A guide rail and one side of a bearing housing are screwed down on an aluminium beam 500 mm long. We need the threads that these screws go into, inside a slot that runs the beam's whole length below the rail.

The slot has a 5 mm mouth through a 1.4 mm lip, and behind it a room 8.6 mm wide and 4.5 mm high. Plates close both ends of the beam and must lie flat on it.

Measured from one end of the beam, the rail's 18 M3 screws start at 18 mm and repeat every 25 mm. Two M4 screws follow at 465.5 and 477.5 mm. The M3 tips reach 4.5 mm below the beam's top face, the M4 tips 5.4 mm. At worst, two neighbouring M3 screws share a pull of 1.1 kN. Yearly need: 1,800.

Twenty separate nuts would each have to be found under their hole. One strip puts all the threads in place at once and can't turn in the slot.

It is 8 x 4 mm key steel, C45, sawn, drilled and tapped. The 8 mm width leaves 0.3 mm a side in the slot and bears 1.5 mm under each lip. At 4 mm thick, its lower face lies level with the M4 tips, and 0.5 mm of the slot's height stays free.

The M3 screws engage over 4.5 - 1.4 = 3.1 mm, about one diameter. A fully tightened M3 screw of class 8.8 already pulls with about 2.2 kN. Even with its 550 N share of the load all added to that, the shear stress in the thread is about (2200 + 550) / (π x 2.5 x 3.1) = 113 MPa. C45 stands about 200 MPa in shear before it yields, even unhardened.

The strip is 499 mm long. Centred, it stays 0.5 mm inside each end of the beam, so the plates seat on the beam and not on the strip.

The model, in CadQuery:

```python
"""Long nut strip. Its top lies on z = 0, and y runs from its own end, which is 0.5 inside the beam's."""

import cadquery as cq

LONG_STROKE = 400
PLATE_T = 10
LONG_BASE = LONG_STROKE + 100
STRIP_W, STRIP_T, STRIP_SHORT = 8, 4, 1  # key steel, this much shorter than the beam
RAIL_W = 12
RAIL_PITCH, RAIL_FIRST, RAIL_GAP = 25, 28, 2  # hole pitch, first hole from the outer face of the plate on the beam's near end, room at each end of a rail
COUPLING_GAP = 25  # from the tower, the housing's upright part, to the plate on the beam's far end
TOWER_T = 15
WING_SCREWS = (5.5, 17.5)  # from the tower's near face toward the beam's far end


def tower_face(base):
    """Where the bearing housing begins, from the outer face of the plate on the beam's near end."""
    return PLATE_T + base - COUPLING_GAP - TOWER_T


def rail_holes(base):
    return list(range(RAIL_FIRST, tower_face(base) - RAIL_GAP - RAIL_W // 2, RAIL_PITCH))


def wing_holes(base):
    return [tower_face(base) + y for y in WING_SCREWS]


def strip_holes(length):
    """The threads of a nut strip: size, and place from its end."""
    start = PLATE_T + STRIP_SHORT / 2
    return [(3, y - start) for y in rail_holes(length)] + [(4, y - start) for y in wing_holes(length)]


length = LONG_BASE

strip = cq.Workplane("XY", origin=(0, 0, -STRIP_T)).box(
    STRIP_W, length - STRIP_SHORT, STRIP_T, centered=(True, False, False)
)
for size in (3, 4):
    strip = (
        strip.faces(">Z")
        .workplane(origin=(0, 0, 0))
        .pushPoints([(0, y) for thread, y in strip_holes(length) if thread == size])
        .hole(size)
    )

result = strip
```
